- Holds a 236 kg robot arm to the floor, with its swivel reducer, connectors and end stop. Sizes in mm from the swivel axis at floor level, x to the rear.
- Floor: four M16 anchors on a 250 square; 10 mm pins 28 either side of each, square to the diagonal.
- Reducer: flange 282 across, underside at height 107; body 246 across, 22 deeper; 24 M8 on a 264 circle.
- Connector plate: 160 x 128 at x 302, centred 67 high, six M5; devices behind it need 136 x 104.
- Floor cover: 272 across, eight M5 on 256.
- Stop dog: bar 23.4 wide, 72 long, underside at 124, slides 46 each way across x 217.
- Two buffers, 20 across, axes at x 179, height 147, backs at y ±74, push outward with 44 kN.
- A pin above sweeps radii 146 to 168 down to height 137.
- Dog's keeper plate: lies at height 159, two M5 at x 240, y ±18. Beside it, two M12 lifting eyes at x 254, y ±45.
- Swivel's zero rod: 8 mm, 150 from the axis, 24° from x toward y, enters at height 107.
- Reducer's grease outlet: M8 x 1 plug at the front, height 97. Earth screw: M5 inside the box, facing the connector plate, at x 277, y -61, height 29.
- Tilting load 3,300 N m; dust and splashes; 1,000 a year.

The part must be stiff, hollow and able to take a blow, so it is ductile iron, sand cast round one core with walls of about 10 mm. A round body, 292 mm across, carries the reducer. A box 200 mm wide runs back from it to the connector plate.

The four feet are 15 mm thick, and 13 mm under the anchors' heads. On the diagonal, 3,300 N m over 354 mm pulls about 9 kN on one M16.

The reducer's seat is bored to 246 mm below a milled face. The dog's channel is milled 24 mm wide, which leaves 0.3 mm each side, and 164 mm long, which is the bar plus its full travel. The core is lowered there to leave a 10 mm floor.

Each buffer is backed by a post cast in one with the box, 18 mm thick and 42 mm wide. The force acts 13 mm above the box's top, which gives 44,000 × 13 / 2,270 = about 250 MPa at the post's root. That is close to the yield point of the softer ductile irons, so it must be proved in a crash test. The underside is recessed 8 mm, so cover and screw heads stay off the floor.

CAD program (CadQuery, mm):

```python
"""Base."""

import math
import cadquery as cq

DRAFT, STOCK, LEAD_IN, FILLET, CUTTER = 1.2, 3, 0.5, 4, 20
METRIC = {4: (0.7, 4.5), 5: (0.8, 5.5), 8: (1.25, 9), 12: (1.75, 13.5)}  # pitch, clear
GREASE_D, GREASE_PITCH = 8, 1
WAYS = {"+X": (1, 0, 0), "-X": (-1, 0, 0), "+Y": (0, 1, 0), "-Y": (0, -1, 0), "+Z": (0, 0, 1), "-Z": (0, 0, -1)}


def facing(way, x=0, y=0, z=0):
    """A plane whose own z points that way."""
    return cq.Plane((x, y, z), (0, 1, 0) if "X" in way else (1, 0, 0), WAYS[way])


def spaced(count, start=0):
    return [start + k * 360 / count for k in range(count)]


def polar(radius, angle):
    return radius * math.cos(math.radians(angle)), radius * math.sin(math.radians(angle))


def corners(x, y):
    return [(x, y), (-x, y), (-x, -y), (x, -y)]


def tapped(face, bolts, depth):
    size, circle, angles = bolts
    return "tapped", face, [polar(circle / 2, a) for a in angles], size, depth


def grease_outlet(name, face, depth):
    """A plugged way out. It lies beyond the gearing, so that new grease drives the old through the whole reducer."""
    return {name: ("tapped", face, [(0, 0)], GREASE_D, 10, GREASE_PITCH),
            f"{name}_way": ("through", face, [(0, 0)], GREASE_D - GREASE_PITCH, depth)}


SWIVEL_BODY, SWIVEL_BOLTS = 246, (8, 264, spaced(24, 7.5))  # bolts: size, circle, angles
BASE_R, BASE_H, BASE_WALL = 146, 107, 10
BOX_X, BOX_W, BOX_H, BOX_CORNER = 302, 200, 134, 22
BLOCK_X, BLOCK_L, BLOCK_W, BLOCK_H, BLOCK_FOOT = 254, 54, 120, 159, BOX_H - 6
FOOT_R, FOOT_W, FOOT_T, FOOT_RAMP, FOOT_CORNER = 204, 104, 15, 50, 32
ANCHORS, ANCHOR_D, ANCHOR_SEAT, FOOT_PIN_D, FOOT_PIN_GAP = 250, 18, 30, 10, 28
WINDOW_W, WINDOW_H, WINDOW_Z = 136, 104, 67
PANEL_W = 160
PANEL_H = 128
FLOOR_D = 272
FLOOR_BOLTS = (5, 256, spaced(8, 22.5))
FLOOR_RECESS = 8
FRONT_PAD_X, FRONT_PAD_W, FRONT_PAD_H, FRONT_PAD_HOLES = -150, 44, 18, [(12, 0), (-12, 0)]
CHANNEL_X, CHANNEL_W, CHANNEL_Z, CHANNEL_R, DECK_T = 217, 24, 124, 8, 10
DOG_L = 72
DOG_TRAVEL = 21
DOG_THICK = 22
BUFFER_L = 42
BUFFER_STROKE = 25
BUFFER_X = 179
BUFFER_Z = 147
BUFFER_SINK = 11.4
POST_Y, POST_T, POST_W, POST_TOP, POST_FOOT = DOG_THICK / 2 + DOG_TRAVEL + BUFFER_L, 18, 42, 157, BOX_H + 2  # a cast post backs each buffer
CHANNEL, CHANNEL_L = facing("+Z", CHANNEL_X, 0, CHANNEL_Z), DOG_L + 2 * (DOG_TRAVEL + BUFFER_STROKE)
POST_FACES = [facing("+Z", BUFFER_X, side * (POST_Y - CHANNEL_R), POST_FOOT) for side in (1, -1)]
POST_BACKS = [facing(way, BUFFER_X, side * (POST_Y + POST_T), BUFFER_Z) for way, side in (("+Y", 1), ("-Y", -1))]
BUFFER_HOLES = [("through", face, [(0, 0)], METRIC[5][1], POST_T) for face in POST_BACKS]
BLOCK_TOP = facing("+Z", BLOCK_X, 0, BLOCK_H)
KEEPER_SCREWS = [(-14, 18), (-14, -18)]
MASTER_AT, MASTER_D = polar(150, 24), 8  # the swivel is at zero when a rod drops through the turntable into the base
EARTH_X, EARTH_Y, EARTH_Z = BOX_X - 25, -61, 29
BASE_TOP, BASE_FLOOR, BASE_REAR = facing("+Z", z=BASE_H), facing("-Z", z=FLOOR_RECESS), facing("+X", BOX_X, 0, WINDOW_Z)
PANEL_SCREWS = [*corners(74, 58), (0, 58), (0, -58)]
OUTLET_Z = -10  # under the swivel reducer's flange
BASE_OUTLET = facing("-X", -(BASE_R - 2.5), 0, BASE_H + OUTLET_Z)
ANCHOR_SPOTS = corners(ANCHORS / 2, ANCHORS / 2)
FOOT_PIN_R = math.hypot(ANCHORS / math.sqrt(2), FOOT_PIN_GAP)
FOOT_PIN_SWING = math.degrees(math.asin(FOOT_PIN_GAP / FOOT_PIN_R))
FOOT_PINS = [polar(FOOT_PIN_R, a + side * FOOT_PIN_SWING) for a in spaced(4, 45) for side in (1, -1)]
# seats, bores below a machined face: face, d, depth
BASE_SEATS = dict(reducer=(BASE_TOP, SWIVEL_BODY, 26), floor=(facing("-Z"), FLOOR_D + 1, FLOOR_RECESS))
# holes: kind, face, points, d, depth and the pitch of a fine thread
BASE_HOLES = dict(
    reducer=tapped(BASE_TOP, SWIVEL_BOLTS, 16),
    anchor_seats=("sunk", facing("+Z", z=FOOT_RAMP), ANCHOR_SPOTS, ANCHOR_SEAT, FOOT_RAMP - FOOT_T + 2),
    anchors=("through", facing("-Z"), ANCHOR_SPOTS, ANCHOR_D, FOOT_T),
    pins=("reamed", facing("-Z"), FOOT_PINS, FOOT_PIN_D, 22),
    floor=tapped(BASE_FLOOR, FLOOR_BOLTS, 10),
    panel=("tapped", BASE_REAR, PANEL_SCREWS, 5, 10),
    keeper=("tapped", BLOCK_TOP, KEEPER_SCREWS, 5, 10),
    master_seat=("sunk", facing("+Z", z=BASE_H + 20), [MASTER_AT], 14, 20),
    master=("reamed", BASE_TOP, [MASTER_AT], MASTER_D, 12),
    front_pad=("tapped", facing("-X", FRONT_PAD_X, 0, 11), FRONT_PAD_HOLES, 4, 8),
    earth_seat=("sunk", facing("+X", EARTH_X + STOCK, EARTH_Y, EARTH_Z), [(0, 0)], 11, STOCK),
    earth=("tapped", facing("+X", EARTH_X, EARTH_Y, EARTH_Z), [(0, 0)], 5, 10),
    eyes=("tapped", BLOCK_TOP, [(0, 45), (0, -45)], 12, 21),  # DIN 580 eye bolts, for the two long legs of the lifting sling
    **grease_outlet("outlet", BASE_OUTLET, 25))


def drill(part, *patterns):
    """Holes into the part. Threads are plain; their core hole goes three pitches deeper."""
    for kind, face, points, d, depth, *fine in patterns:
        spots = cq.Workplane(face).workplane(offset=1).pushPoints(points)
        part = part.cut(spots.circle(d / 2).extrude(-(depth + 1 + (kind == "through"))))
        if kind == "tapped":
            pitch = fine[0] if fine else METRIC[d][0]
            part = part.cut(spots.circle((d - pitch) / 2).extrude(-(depth + 1 + 3 * pitch)))
    return part


def bore(part, *seats):
    """Seats into the part, each with its lead-in."""
    for face, d, depth in seats:
        r = d / 2
        section = outline([(0, -depth), (r, -depth), (r, -LEAD_IN), (r + LEAD_IN, 0), (r + LEAD_IN, STOCK + 1), (0, STOCK + 1)])
        part = part.cut(cq.Workplane(obj=spun(section).val().moved(cq.Location(face))))
    return part


def countersink(part, face, d):
    """A 90 degree countersink into the part, open above the face."""
    section = outline([(0, -d / 2), (d / 2, 0), (d / 2, POST_T), (0, POST_T)])
    return part.cut(cq.Workplane(obj=spun(section).val().moved(cq.Location(face))))


def face_off(part, face, width, length, height=STOCK + 2, cutter=CUTTER):
    """Takes the stock off a flat face of the part; the corners are the cutter's."""
    return part.cut(cq.Workplane(face).placeSketch(plate(width, length, cutter / 2)).extrude(height))


def blend(part, radius, *points):
    """Rounds the inside corners of the part that lie nearest the points."""
    edges = part.edges().vals()
    spots = [cq.Vertex.makeVertex(*point) for point in points]
    return part.newObject([min(edges, key=lambda edge: edge.distance(spot)) for spot in spots]).fillet(radius)


def outline(points, radius=0, rounded=None):
    """A polygon; the selected corners are rounded."""
    sketch = cq.Sketch().face(cq.Wire.makePolygon([cq.Vector(*point) for point in points], close=True))
    return sketch.vertices(rounded).fillet(radius) if radius else sketch


def plate(width, length, radius):
    return cq.Sketch().rect(width, length).vertices().fillet(radius)


def spun(section):
    """A body of revolution from a (radius, z) section."""
    return cq.Workplane("XZ").placeSketch(section).revolve(360, (0, 0, 0), (0, 1, 0))


def drafted(sketch, height, x=0, y=0, z=-STOCK):
    """A sketch on the parting, drawn up with draft."""
    return cq.Workplane("XY", origin=(x, y, z)).placeSketch(sketch).extrude(height, taper=DRAFT)


def base_body():
    pad = drafted(outline([(0, -FOOT_W / 2), (FOOT_R, -FOOT_W / 2), (FOOT_R, FOOT_W / 2), (0, FOOT_W / 2)], FOOT_CORNER, ">X"), FOOT_RAMP + STOCK)
    feet, *others = [pad.rotate((0, 0, 0), (0, 0, 1), angle) for angle in spaced(4, 45)]
    for foot in others:
        feet = feet.union(foot)
    feet = feet.cut(spun(outline([(BASE_R - 6, FOOT_RAMP + 6), (BASE_R + 14, FOOT_T), (FOOT_R + 30, FOOT_T), (FOOT_R + 30, FOOT_RAMP + 6)], 26, ">>X[1]")))

    box = outline([(60, -BOX_W / 2), (BOX_X, -BOX_W / 2), (BOX_X, BOX_W / 2), (60, BOX_W / 2)], BOX_CORNER, ">X")
    body = drafted(box, BOX_H + STOCK).edges(">Z").fillet(FILLET)
    body = body.cut(spun(outline([(0, BASE_H + STOCK), (BASE_R + 2, BASE_H + STOCK), (BASE_R + 18, BOX_H + 2), (0, BOX_H + 2)])))  # room for the reducer
    body = body.union(spun(outline([(0, -STOCK), (BASE_R, -STOCK), (BASE_R - 2.3, BASE_H + STOCK), (0, BASE_H + STOCK)])))
    body = body.union(feet)
    body = body.union(drafted(plate(BLOCK_L, BLOCK_W, FILLET + 2), BLOCK_H + STOCK - BLOCK_FOOT, x=BLOCK_X, z=BLOCK_FOOT))
    body = body.union(drafted(cq.Sketch().rect(20, PANEL_W + 8), WINDOW_Z + PANEL_H / 2 + STOCK + 2, x=BOX_X - 4.5))
    body = blend(body, FILLET, (BLOCK_X - BLOCK_L / 2, 0, BOX_H))
    body = blend(body, 6, *[(106, side * BOX_W / 2, 78) for side in (1, -1)])
    body = blend(body, 6, *[(*polar(BASE_R, angle), FOOT_T) for angle in (66, 114, 156, 204, 246, 294)])
    spread = (BUFFER_Z - BLOCK_FOOT) * math.tan(math.radians(DRAFT))
    post = plate(POST_W + 2 * spread, POST_T + STOCK + 2 * spread, 3)
    for side in (1, -1):  # the buffers' posts
        body = body.union(drafted(post, POST_TOP - BLOCK_FOOT, BUFFER_X, side * (POST_Y + (POST_T - STOCK) / 2), BLOCK_FOOT))
    return body.union(drafted(plate(20.6, FRONT_PAD_W, 2), FRONT_PAD_H + STOCK, x=FRONT_PAD_X + 10))


def base_room():
    lip, wall = SWIVEL_BODY / 2 - STOCK, BASE_R - BASE_WALL - 1
    room = spun(outline([(0, -STOCK - 1), (lip, -STOCK - 1), (lip, 26), (wall, 34), (wall, 70), (lip, 82), (lip, BASE_H + STOCK + 1), (0, BASE_H + STOCK + 1)]))
    roof, deck = BOX_H - BASE_WALL, CHANNEL_Z - DECK_T  # it is lower under the dog's channel
    side = outline([(110, 28), (BASE_R + 6, 28), (BASE_R + 22, 10), (BOX_X - 17, 10), (BOX_X - 17, roof), (CHANNEL_X + 27, roof), (CHANNEL_X + 17, deck), (BASE_R + 22, deck), (BASE_R + 8, 76), (110, 76)],
                   6, "not <X")
    room = room.union(cq.Workplane("XZ").placeSketch(side).extrude(BOX_W / 2 - BASE_WALL - 4, both=True))
    room = room.cut(cq.Workplane(facing("+X", EARTH_X - 16, EARTH_Y - 15, EARTH_Z)).slot2D(30 + 14, 14).extrude(28))
    window = cq.Workplane(facing("+X", BOX_X + STOCK + 4, 0, WINDOW_Z)).placeSketch(plate(WINDOW_W, WINDOW_H, 8)).extrude(-30)
    return room.union(window)


base = base_body().cut(base_room())
base = face_off(base, facing("-Z"), 700, 700)
base = base.cut(cq.Workplane(BASE_TOP).circle(BASE_R + 1).extrude(STOCK + 2))
base = face_off(base, BLOCK_TOP, BLOCK_L + 10, BLOCK_W + 10)
base = face_off(base, CHANNEL, CHANNEL_W, CHANNEL_L, BLOCK_H - CHANNEL_Z + 1, 2 * CHANNEL_R)
for face in POST_FACES:
    base = base.cut(cq.Workplane(face).box(POST_W + 4, 2 * CHANNEL_R, POST_TOP - POST_FOOT + 1, centered=(True, True, False)))
base = face_off(base, BASE_REAR, BOX_W, 2 * BOX_H + 40, 10)
base = bore(base, *BASE_SEATS.values())
base = drill(base, *BASE_HOLES.values(), *BUFFER_HOLES)
for face in POST_BACKS:
    base = countersink(base, face, BUFFER_SINK)

result = base
```
